A 3.5-inch quadcopter carries its 200 g battery on this roof plate, which sees 20 N at 10 g. With x aft and y sideways from one datum on the centreline, in mm, it rests on standoffs at (-44, ±12), (4, ±12) and (56, ±10.3), and on the camera's side guards, with screws at (-56.5, ±13.5). All these screws are M2. Ahead of x = -59.8 the guards rise beside the plate's nose, from y = ±11.5 outward. A battery plug of 8.2 mm along x and 15.6 mm across stands up through it at x = 56, its negative pole toward -y, where both corners are cut off by 2.6 mm. A satellite module lies on its nose, and its lead, already plugged in below, must come up on the centreline at x = -59.5. The plate works outdoors, should be as light as possible, and is made 3,000 times a year.

The longest span is 52 mm, between the middle and rear standoffs. If the whole 20 N lands at its centre, the moment is 20 x 52 / 4 = 260 N mm. The plate is about 26 mm wide there, so at 2 mm thick it sees 15 MPa. Phenolic laminate bears several times that at half the weight of aluminium, and it does not conduct beside the battery plug.

It is routed from flat sheet. The plug's opening follows its outline with 0.15 mm play along its sides and 0.21 mm at its corners, including the two cut ones that mark the negative pole. The satellite lead already has its plug on, so a closed hole would have to pass the plug. I cut a slot 3.4 mm wide and 6 mm long, open to the nose, and the lead is simply laid in.

Eight 2.2 mm holes take the screws. The top edge is chamfered 0.3 mm.

CAD program (CadQuery, mm):

```python
"""Top plate."""

import math
import cadquery as cq

PLATE = 2
EDGE_BREAK = 0.3
M2_CLEAR = 2.2
FRONT_POST, MID_POST, REAR_POST = (-44, 12), (4, 12), (56, 10.3)
WAY_W = 3.4
TOP_OUTLINE = [(-64, 6), (-59.6, 9.5), (-59.6, 15.8), (-41, 15.6), (-37, 13.2), (-16.5, 13.2), (-15, 13.8), (-4, 13.8), (-1, 15.2), (8, 15.2),
               (9.5, 13.5), (47.5, 12.6), (52, 14.2), (58, 13.8), (62, 9)]
CHEEK_Y = 13.5
CHEEK_TOP_SCREWS = (-74, -56.5)
GPS_WAY = (-59.5, 0)                        # where the lead comes up; its slot is open to the nose and ends 1.5 mm aft of here
XT60_L = 15.6
XT60_W = 8.2


def both(half):
    """The whole of an outline that is symmetric about its first axis."""
    return [*half, *[(x, -y, *r) for x, y, *r in reversed(half) if y]]


def pair(x, y):
    return [(x, y), (x, -y)]


def shape(points, radius=0.0):
    """A closed outline through the points. Each corner is rounded by its own radius, or else by the given one, as far as its sides allow."""
    corners = []
    for before, here, after in zip(points[-1:] + points[:-1], points, points[1:] + points[:1]):
        p = cq.Vector(*here[:2])
        a, b = cq.Vector(*before[:2]) - p, cq.Vector(*after[:2]) - p
        half = a.getAngle(b) / 2
        run = min((here[2] if len(here) > 2 else radius) / math.tan(half), 0.48 * a.Length, 0.48 * b.Length)
        if run < 0.02:
            corners.append([p])
            continue
        a, b = a.normalized(), b.normalized()
        middle = p + (a + b).normalized() * (run * (1 - math.sin(half)) / math.cos(half))
        corners.append([p + a * run, middle, p + b * run])
    start = corners[-1][-1]
    outline = cq.Workplane("XY").moveTo(start.x, start.y)
    for first, *arc in corners:
        outline = outline.lineTo(first.x, first.y)
        if arc:
            middle, last = arc
            outline = outline.threePointArc((middle.x, middle.y), (last.x, last.y))
    return outline.close()


LONG_POSTS = pair(*FRONT_POST) + pair(*MID_POST)
REAR_POSTS = pair(*REAR_POST)


def xt60_section(play=0.0):
    """The plug's outline, with two corners cut off at its negative pole."""
    x, y = XT60_W / 2 + play, XT60_L / 2 + play
    return shape([(-x, y), (x, y), (x, 2.6 - y), (x - 2.6, -y), (2.6 - x, -y), (-x, 2.6 - y)], 1)


plate = (
    shape([*both(TOP_OUTLINE), *both([(TOP_OUTLINE[0][0], -WAY_W / 2, 0.6), (GPS_WAY[0] + 1.5, -WAY_W / 2)])], 1.2)
    .extrude(PLATE)
    .faces(">Z").edges().chamfer(EDGE_BREAK)
    .cut(xt60_section(0.15).extrude(PLATE).translate((REAR_POST[0], 0, 0)))
    .copyWorkplane(cq.Workplane("XY", origin=(0, 0, PLATE)))
    .pushPoints([*LONG_POSTS, *REAR_POSTS, *pair(CHEEK_TOP_SCREWS[1], CHEEK_Y)])
    .hole(M2_CLEAR)
)

result = plate
```
